- Task: hold the worm gearmotor that drives a lifting chain, inside the foot of a mast.
- Gearbox: flat face with four M6 threads on a 75 mm circle, at 45° to the vertical; a 24 mm hub turns in the middle. The shaft's axis is 69 mm above the mast's floor plate, and the gearbox's underside is 21 mm above that plate.
- Sprocket: its near side is 17.4 mm in front of the gearbox's face, and the chain's middle 21 mm in front. The chain is 17 mm wide.
- Floor plate: 6 mm thick, with three 6.6 mm holes, 30 mm behind the gearbox's face, at -38, -3 and +32 mm from the shaft. Only their undersides can be reached once the drive is in.
- Load: the chain pulls the sprocket straight up with 750 N, 1,400 N at a stall. Only one strand is taut, 36 mm to one side of the shaft or the other, and the bracket alone keeps the drive from turning.
- Quantity: 250 a year, one in each machine.

The gearbox needs an upright face and the floor plate a level one, so an angle bent from one piece of 6 mm S235 is enough. Bending it keeps the two faces in one part without a weld that could pull them out of square.

The upright lies in the gap between gearbox and sprocket and leaves 11 mm to the sprocket, but only 6.5 mm to the chain. The chain runs over the gearbox's screws, so these need button heads, which are 3.3 mm high. It has a 30 mm hole for the hub and four clearance holes. The foot turns back under the gearbox, where there is room for it, and has three M6 threads, because the screws can only come from below.

The chain pulls 51 mm in front of those screws: 1,400 × 0.051 = 71 N m. Along the screw line the 98 mm width loses 18 to the holes, which leaves 80 × 6² / 6 = 480 mm³ and 149 MPa at a stall, or 80 MPa at the rated pull.

The taut strand also twists the bracket, for it runs up to 39 mm beside the middle screw: 1,400 × 0.039 = 55 N m, or 55 / 0.07 = 780 N more at an end screw. The gearbox keeps the upright straight, so the 30 mm of foot in front of that screw bends in an S, with half the lever: 780 × 0.015 = 12 N m. On a third of the section, 160 mm³, that adds 73 MPa. The foot's end then sees about 222 MPa at a stall, only just under the 235 MPa at which S235 yields, and 119 MPa at the rated pull. Thinner plate of 4 mm would see 500 MPa and yield.

The model, in CadQuery:

```python
"""Lift bracket.

z = 0 is the underside of the mast's floor plate. The shaft lies at x = -28 and the gearbox's face at y = 2, with the sprocket toward -y.
"""

import cadquery as cq

CLEAR = {3: 3.4, 4: 4.5, 5: 5.5, 6: 6.6, 8: 9, 10: 11, 12: 13.5}  # clearance holes
MAST_Z = (-660, 1892)
STAY_T = 6
CHAIN_X = -28
SPROCKET_Z = -585
WORM_FACE_Y = 2
WORM_BOLT_R = 37.5
LIFT_BRACKET_T, LIFT_BOLTS = 6, [(x, 32) for x in (-66, -31, 4)]

axis, face = (CHAIN_X, SPROCKET_Z - MAST_Z[0]), WORM_FACE_Y - LIFT_BRACKET_T
t = LIFT_BRACKET_T  # also the bend's inner radius

# bent sheet: upright against the gearbox, foot on the stay
bracket = (
    cq.Workplane("YZ", origin=(CHAIN_X - 52, 0, 0))
    .moveTo(face, axis[1] + 44)
    .lineTo(face, STAY_T + 2 * t)
    .tangentArcPoint((2 * t, -2 * t))
    .lineTo(48, STAY_T)
    .lineTo(48, STAY_T + t)
    .lineTo(face + 2 * t, STAY_T + t)
    .tangentArcPoint((-t, t))
    .lineTo(face + t, axis[1] + 44)
    .close()
    .extrude(98)
)

# shaft and gearbox bolts
bracket = (
    bracket.copyWorkplane(cq.Workplane("XZ", origin=(0, face, 0)))
    .center(*axis)
    .hole(30)
    .polarArray(WORM_BOLT_R, 45, 360, 4)
    .hole(CLEAR[6])
)

# bolts through the foot
bracket = (
    bracket.copyWorkplane(cq.Workplane("XY", origin=(0, 0, STAY_T + t)))
    .pushPoints(LIFT_BOLTS)
    .hole(6)
)

result = bracket
```
